Design the rear end housing of a servo motor; 40,000 a year. Distances run rearward from its joint with the frame; 90° points to the connectors.

- Frame: bore 120.06, free for 5.5 mm; M6 threads at (59, 36) and each quarter turn.
- Rear bearing's steel sleeve: 51.09 outside, from 10 to 30 mm. It carries 475 N radially; behind the bearing a spring pushes rearward on the housing with 145 N. A 14 mm shaft passes on.
- Encoder: seat at 40 mm in a 75 mm bore; M3 screws on a 63.5 circle at 110° and 290°; 2 mm dowels at radius 27.3, 50° and 230°.
- Encoder cover: joint at 45 mm, M3 screws on a 91 circle at -30° and each quarter turn.
- Power receptacle: 35 mm square, 17.5 mm back, seated 81.5 mm over the axis, M3 holes 27 apart.
- Inside: a 108 mm wiring board to 8.6 mm, a plug to 19 mm, four leads, an M4 earth screw.

Everything but the connector stays within 130 mm square. IP67, about 90 °C, cooled by still air.

One piece has to carry the bearing, shed heat and close off two rooms, with bosses on both sides, so I die cast it in A380. A slide forms the way down the connector's pedestal.

The drum's wall is about 3 mm. Fins stand 3 mm proud, eleven on each of three sides and three beside the pedestal; they taper rearward so that the die opens.

A partition separates the motor's room from the encoder's, with a 15 mm hole for the shaft. The sleeve's boss is about 58 mm across, which leaves at least 3 mm round its 51 mm bore.

Casting can't hold the fits, so the 120.04 mm spigot with its O-ring groove, the sleeve's bore and the encoder's seat are turned. The spigot enters the frame with 0.02 mm of play. Dowel holes are reamed to 1.99 mm for a press fit. The threads are blind, and the four frame screws sit on ears outside the O-ring, so no screw opens a path for water.

The part in CadQuery (millimetres):

```python
"""Rear bracket. z = 0 is its joint with the frame, and Z points rearward.
Sizes that end in _AT are measured from the motor's mounting face, 81.5 in front of that joint."""

import math
import cadquery as cq

DRAFT, CORE_DRAFT, STOCK = 1.5, 2.5, 0.5
LEAD_IN, ROOT_R, EDGE_R = 0.5, 0.4, 0.8
FLANGE = 130
END_WALL, RIB_T = 3.5, 3
FRAME_AT, FRAME_L, TUBE_D, RIB_OUT = 19, 62.5, 127, 64.5
TIE_X = 59
TIE_Y = 36
TIE_HOLE = 6.6
SCREW_RIB_W = 11.5
FIN_RIB_Y = -30.5
FIN_PITCH = 5
FIN_T = 2
FIN_RIB_W = 2 * FIN_PITCH + FIN_T
STATOR_SEAT = 120
SPIGOT_L, SPIGOT_PLAY, ROOM_R = 4, 0.02, 56.5
SEAT_SWELL = 0.06  # the frame's seats widen when it is shrunk over the stator, and the spigots are turned to suit
GROOVE_W = 2
GROOVE_DEPTH = 1.15
BRACKET_AT = FRAME_AT + FRAME_L
PLATE_T, EAR_H, STRIP = 5, 10.5, (-21, 25)
DRUM_L, DRUM_R = 33, (59.5, 58.2)
DRUM_FINS, TOP_FINS, FIRST_FIN, FIN_STEP = 11, 3, -32.5, 5.8
FIN_TIP_R, FIN_TIP_W, FIN_FLANK = (62.6, 61.5), (2.8, 1.4), 8
NECK_L, NECK_D, NECK_BORE, NECK_SEAT = 45, 83, 75, 40
LUG_OUT, LUG_SIDE, COVER_PCD, COVER_ANGLE = 43, (-26.5, -12), 91, -30
LUG_CORE_D, LUG_CORE_R = 4.4, 40.2
POWER_AT, POWER_PAD, POWER_TOP, POWER_BORE = 99, 35, 81.5, 26
EARTH_R, EARTH_ANGLE, EARTH_SEAT, EARTH_BOSS = 36.2, 140, 21.5, 9
POWER_HOLES = 27
PIN_D, PIN_FIT, PIN_DEPTH = 2, 0.01, 5  # dowels in the castings, ISO 2338 m6, pressed into holes reamed under size
REAR_BEARING = (20, 47, 14)
REAR_BEARING_AT = 95
SLEEVE_AT = 91.5
SLEEVE_SEAT = 51
SLEEVE_BOSS = 58
WAVE_H = 2
SHIM_T = 0.5
WAVE_AT = REAR_BEARING_AT + REAR_BEARING[2]
NECK_SHAFT_D = 14
SHAFT_GAP = 0.5
BASE_PCD = 63.5
BASE_ANGLES = (110, 290)
BOARD_PIN_R = 27.3
BOARD_PIN_ANGLES = (50, 230)
BOARD_PIN_BOSS = 6
COVER_TAP = (3, 0.5, 7.5, 9)
BASE_TAP = (3, 0.5, 7, 8)
POWER_TAP = (3, 0.5, 7.5, 9)
EARTH_TAP = (4, 0.7, 7.3, 8.5)
PIN_HOLE = (PIN_D - PIN_FIT, 0.1 - PIN_FIT, PIN_DEPTH, PIN_DEPTH + 0.6)  # reamed: size, what the reamer takes, its depth, depth of the drill


def polar(radius, angle):
    return radius * math.cos(math.radians(angle)), radius * math.sin(math.radians(angle))


def lean(height, angle=DRAFT):
    return height * math.tan(math.radians(angle))


def profile(points):
    """A sketch through corners (u, v) or (u, v, radius)."""
    corners = [tuple(p[:2]) for p in points]
    sketch = cq.Sketch().polygon(corners + corners[:1])
    for u, v, radius in (p for p in points if len(p) == 3):
        sketch = sketch.reset().vertices(cq.NearestToPointSelector((u, v, 0))).fillet(radius)
    return sketch.reset()


def turned(points):
    """A half section (radius, z), revolved about Z."""
    return cq.Workplane("XZ").placeSketch(profile(points)).revolve(360, (0, 0, 0), (0, 1, 0))


def copies(body, places):
    return cq.Workplane().newObject([body.val().moved(place) for place in places])


def spots(points, z=0):
    return [cq.Location((x, y, z)) for x, y in points]


def turns(angles):
    return [cq.Location((0, 0, 0), (0, 0, 1), a) for a in angles]


def tapped_hole(d, pitch, thread, depth):
    """A blind tapped or reamed hole, down from z = 0."""
    core = (d - pitch) / 2
    return turned([(0, 0), (d / 2, 0), (d / 2, -thread), (core, -thread), (core, -depth), (0, -depth - core * 0.6)])


def pin(d, z0, z1, angle=CORE_DRAFT):
    """A drafted boss or core pin, d across at z0 and narrower at z1."""
    return turned([(0, z0), (d / 2, z0), (d / 2 - lean(abs(z1 - z0), angle), z1), (0, z1)])


def drafted(arcs, height, edge=0.0, angle=DRAFT):
    """A drafted prism from z = 0 up, its far edges rounded.
    Its outline is a run of arcs (x, y, radius, from, to) joined by straight lines; hollow corners run clockwise."""
    faces, base, far = [], [], []
    for x, y, r, start, end in arcs:
        far_r = r - math.copysign(lean(height, angle), end - start)
        cone = cq.Solid.makeCone(r, far_r, height, angleDegrees=abs(end - start))
        cone = cone.moved(cq.Location((x, y, 0), (0, 0, 1), min(start, end)))
        faces += [f for f in cone.Faces() if f.geomType() == "CONE"]
        for run, radius, z in ((base, r, 0), (far, far_r, height)):
            run.append([cq.Vector(x, y, z) + cq.Vector(*polar(radius, a), 0) for a in (start, (start + end) / 2, end)])
    straight = [i for i in range(len(arcs)) if (base[i][0] - base[i - 1][2]).Length > 1e-6]
    for i in straight:
        faces.append(cq.Face.makeFromWires(cq.Wire.makePolygon([base[i - 1][2], base[i][0], far[i][0], far[i - 1][2]], close=True)))
    for run in (base, far):
        edges = []
        for i, arc in enumerate(run):
            if i in straight:
                edges.append(cq.Edge.makeLine(run[i - 1][2], arc[0]))
            edges.append(cq.Edge.makeThreePointArc(*arc))
        faces.append(cq.Face.makeFromWires(cq.Wire.assembleEdges(edges)))
    body = cq.Workplane(obj=cq.Solid.makeSolid(cq.Shell.makeShell(faces)))
    return body.faces(">Z").edges().fillet(edge) if edge else body


def web(inner, outer, floor, top):
    """A radial rib along X that stands on floor and is drafted toward its top."""
    half = RIB_T / 2
    foot = half + lean(abs(top - floor), CORE_DRAFT) / 2
    crest = 2 * half - foot
    section = profile([(-foot, floor), (foot, floor), (crest, top, EDGE_R), (-crest, top, EDGE_R)])
    return cq.Workplane("YZ", origin=(inner, 0, 0)).placeSketch(section).extrude(outer - inner)


def around(radius, angles):
    return [polar(radius, a) for a in angles]


def rounded_rectangle(width, height, r, x=0, y=0):
    u, v = width / 2 - r, height / 2 - r
    return [(x + u, y - v, r, -90, 0), (x + u, y + v, r, 0, 90), (x - u, y + v, r, 90, 180), (x - u, y - v, r, 180, 270)]


def blocked_circle(radius, out, root, blocks):
    """The arcs of a circle with blocks that stand out of it, counterclockwise.
    Each block: the way it points, its two sides, and the radii of its two tips."""

    def foot(v):
        return math.degrees(math.asin(v / (radius + root)))

    arcs = []
    reached = blocks[-1][0] + foot(blocks[-1][2] + root) - 360
    for way, low, high, low_r, high_r in blocks:
        first, last = foot(low - root), foot(high + root)
        arcs.append((0, 0, radius, reached, way + first))
        for x, y, r, start, end in [
            (*polar(radius + root, first), root, first + 180, 90),
            (out - low_r, low + low_r, low_r, -90, 0),
            (out - high_r, high - high_r, high_r, 0, 90),
            (*polar(radius + root, last), root, -90, last - 180),
        ]:
            centre = polar(math.hypot(x, y), math.degrees(math.atan2(y, x)) + way)
            arcs.append((*centre, r, start + way, end + way))
        reached = way + last
    return arcs


def ribbed_outline():
    """The frame's tube with a plain block for each of its ribs, as the rear bracket continues it."""
    blocks = []
    for way in (0, 90, 180, 270):
        blocks.append((way, FIN_RIB_Y - FIN_RIB_W / 2, FIN_RIB_Y + FIN_RIB_W / 2, 1, 1))
        if way != 90:
            blocks.append((way, *STRIP, 1, 1))
        blocks.append((way, TIE_Y - SCREW_RIB_W / 2, TIE_Y + SCREW_RIB_W / 2, 1, 1))
    return blocked_circle(TUBE_D / 2, RIB_OUT, 1, blocks)


def lugged_outline(grow=0.0):
    """The joint between the rear bracket's neck and the encoder cover: a circle with four lugs."""
    blocks = [(way, LUG_SIDE[0] - grow, LUG_SIDE[1] + grow, 2.5, 1.2) for way in (0, 90, 180, 270)]
    return blocked_circle(NECK_D / 2 + grow, LUG_OUT + grow, 1.2, blocks)


def spigot(seat, face, way):
    """The turned outline of a spigot with its O-ring groove, from the tip to the joint face; way: where it points."""
    r, bottom = (seat + SEAT_SWELL - SPIGOT_PLAY) / 2, seat / 2 - GROOVE_DEPTH
    tip, land = face + way * SPIGOT_L, face + way * GROOVE_W
    return [(r - LEAD_IN, tip), (r, tip - way * LEAD_IN), (r, land), (bottom, land), (bottom, face)]


TIES = [(TIE_X, TIE_Y), (-TIE_Y, TIE_X), (-TIE_X, -TIE_Y), (TIE_Y, -TIE_X)]
COVER_SCREWS = around(COVER_PCD / 2, range(COVER_ANGLE, COVER_ANGLE + 360, 90))
LUG_CORES = around(LUG_CORE_R, range(COVER_ANGLE, COVER_ANGLE + 360, 90))
BASE_SCREWS = around(BASE_PCD / 2, BASE_ANGLES)
EARTH_XY = polar(EARTH_R, EARTH_ANGLE)
BOARD_PINS = around(BOARD_PIN_R, BOARD_PIN_ANGLES)
REAR_HOLE = NECK_SHAFT_D + 2 * SHAFT_GAP
REAR_BOSS, REAR_FLOOR = SLEEVE_AT - BRACKET_AT, WAVE_AT + WAVE_H + SHIM_T - BRACKET_AT
POWER_FACE = cq.Plane(origin=(0, POWER_TOP, POWER_AT - BRACKET_AT), xDir=(1, 0, 0), normal=(0, 1, 0))
FAR = FLANGE


def drum_fin():
    """One cooling fin along Z, standing out toward X, lower and thinner toward the rear."""
    sections = []
    for z, root, tip, width in zip((PLATE_T - 1, DRUM_L), DRUM_R, FIN_TIP_R, FIN_TIP_W):
        foot = width / 2 + lean(tip - root, FIN_FLANK)
        flank = [(root - 2, foot + 1), (root - 0.4, foot + 1), (root + 0.05, foot, 0.7), (tip, width / 2, 0.6)]
        sections.append(profile([(u, -v, *r) for u, v, *r in flank] + flank[::-1]).moved(cq.Location((0, 0, z))))
    return cq.Workplane().placeSketch(*sections).loft(ruled=True)


def bracket_room():
    """Half section of the rear bracket's motor side: the room for coil ends and leads, and the cored bearing bore."""
    rim, room, top = -SPIGOT_L - STOCK, ROOM_R, REAR_BOSS - STOCK
    boss, bore, floor = SLEEVE_BOSS / 2, SLEEVE_SEAT / 2 - STOCK, DRUM_L - END_WALL
    return [(0, rim), (room, rim), (room - 1.2, floor, 1.5), (boss + 0.4, floor, 1.5), (boss - 0.4, top), (bore, top), (bore - 0.6, REAR_FLOOR - STOCK, EDGE_R),
            (REAR_HOLE / 2 - 0.4, REAR_FLOOR - STOCK), (REAR_HOLE / 2 - 0.7, DRUM_L), (0, DRUM_L)]


def power_way():
    """The cored way for the leads, down the power pedestal."""
    way = drafted(rounded_rectangle(POWER_BORE, POWER_BORE, 9), POWER_TOP + STOCK - DRUM_R[1] + 6, angle=CORE_DRAFT)
    mouth = cq.Plane(origin=(0, POWER_TOP + STOCK, POWER_AT - BRACKET_AT), xDir=(1, 0, 0), normal=(0, -1, 0))
    return copies(way, [cq.Location(mouth)])


def cast_rear_bracket():
    top, floor, neck = NECK_L + STOCK, DRUM_L - END_WALL, NECK_BORE / 2 - STOCK
    fins = [FIRST_FIN + FIN_STEP * k + side for side in (0, 90, 180, 270) for k in range(TOP_FINS if side == 90 else DRUM_FINS)]
    ear = drafted(rounded_rectangle(18, SCREW_RIB_W, 1, RIB_OUT - 9, TIE_Y), EAR_H + STOCK, 0.5).translate((0, 0, -STOCK))
    half, foot = POWER_PAD / 2 + 0.3, DRUM_R[1] - 5
    pedestal = (
        cq.Workplane("XZ", origin=(0, POWER_TOP + STOCK, 0))
        .placeSketch(profile([(-half, -STOCK), (half, -STOCK), (half - lean(POWER_PAD, 1), POWER_PAD, 1.5), (lean(POWER_PAD, 1) - half, POWER_PAD, 1.5)]))
        .extrude(POWER_TOP + STOCK - foot)
        .cut(
            cq.Workplane("YZ")
            .placeSketch(profile([(foot, DRUM_L - 1), (DRUM_R[1] + 0.5, DRUM_L - 1), (DRUM_R[1] + 4, POWER_PAD), (foot, POWER_PAD)]))
            .extrude(POWER_PAD, both=True)
        )
    )
    neck_block = drafted(lugged_outline(lean(NECK_L - DRUM_L + 1)), top - DRUM_L + 1).translate((0, 0, DRUM_L - 1))
    body = (
        drafted(ribbed_outline(), PLATE_T + STOCK, 0.6)
        .translate((0, 0, -STOCK))
        .union(turned([(0, 0), (DRUM_R[0], 0), (DRUM_R[1], DRUM_L, 1), (0, DRUM_L)]))
        .union(pin(STATOR_SEAT + 3 * STOCK, -STOCK, -SPIGOT_L - STOCK))
        .union(copies(ear, turns((0, 90, 180, 270))))
        .union(copies(drum_fin(), turns(fins)))
        .union(pedestal)
        .union(neck_block)
    )
    # the motor side and the encoder side of the partition
    body = body.cut(turned(bracket_room())).cut(
        turned([(0, top), (neck, top), (neck - 0.3, NECK_SEAT + STOCK), (neck - 1.1, NECK_SEAT + STOCK), (neck - 1.4, DRUM_L, 1.5), (0, DRUM_L)])
    )
    rib = web(SLEEVE_BOSS / 2 - 1, DRUM_R[1] - 2, floor + 1, 20)
    return (
        body.union(copies(rib, turns(range(COVER_ANGLE + 60, COVER_ANGLE + 420, 90))))
        .union(copies(pin(EARTH_BOSS, floor + 1, EARTH_SEAT), spots([EARTH_XY])))
        .union(copies(pin(9.5, DRUM_L - 1, NECK_SEAT + STOCK), spots(around(BASE_PCD / 2 + 1.3, BASE_ANGLES))))
        .union(copies(pin(BOARD_PIN_BOSS, DRUM_L - 1, NECK_SEAT + STOCK), spots(BOARD_PINS)))
        .cut(copies(pin(LUG_CORE_D, floor - 1, NECK_SEAT - 1.5), spots(LUG_CORES)))
        .cut(power_way())
        .cut(copies(pin(TIE_HOLE - 0.6, EAR_H, -STOCK), spots(TIES)))
    )


bore, neck = SLEEVE_SEAT / 2, NECK_BORE / 2
part = (
    cast_rear_bracket()
    .cut(turned([(0, -FAR), (0, -SPIGOT_L), *spigot(STATOR_SEAT, 0, -1), (FAR, 0), (FAR, -FAR)]))
    .cut(turned([(0, 0), (SLEEVE_BOSS / 2 + 1, 0), (SLEEVE_BOSS / 2 + 1, REAR_BOSS), (bore + LEAD_IN, REAR_BOSS), (bore, REAR_BOSS + LEAD_IN), (bore, REAR_FLOOR, ROOT_R),
                 (REAR_HOLE / 2, REAR_FLOOR), (REAR_HOLE / 2, NECK_SEAT), (neck, NECK_SEAT, ROOT_R), (neck, NECK_L - LEAD_IN), (neck + LEAD_IN, NECK_L), (FAR, NECK_L), (FAR, FAR), (0, FAR)]))
    .cut(cq.Workplane("XY").pushPoints(TIES).circle(TIE_HOLE / 2).extrude(EAR_H, both=True))
    .cut(copies(tapped_hole(*COVER_TAP), spots(COVER_SCREWS, NECK_L)))
    .cut(copies(tapped_hole(*BASE_TAP), spots(BASE_SCREWS, NECK_SEAT)))
    .cut(copies(tapped_hole(*PIN_HOLE), spots(BOARD_PINS, NECK_SEAT)))
    .cut(copies(tapped_hole(*EARTH_TAP), [cq.Location((*EARTH_XY, EARTH_SEAT), (1, 0, 0), 180)]))
    .cut(cq.Workplane(POWER_FACE).rect(2 * POWER_PAD, 2 * POWER_PAD).extrude(2))
)
power_screws = [(x, y) for x in (-POWER_HOLES / 2, POWER_HOLES / 2) for y in (-POWER_HOLES / 2, POWER_HOLES / 2)]
part = part.cut(copies(tapped_hole(*POWER_TAP), [cq.Location(POWER_FACE) * spot for spot in spots(power_screws)]))

result = part
```
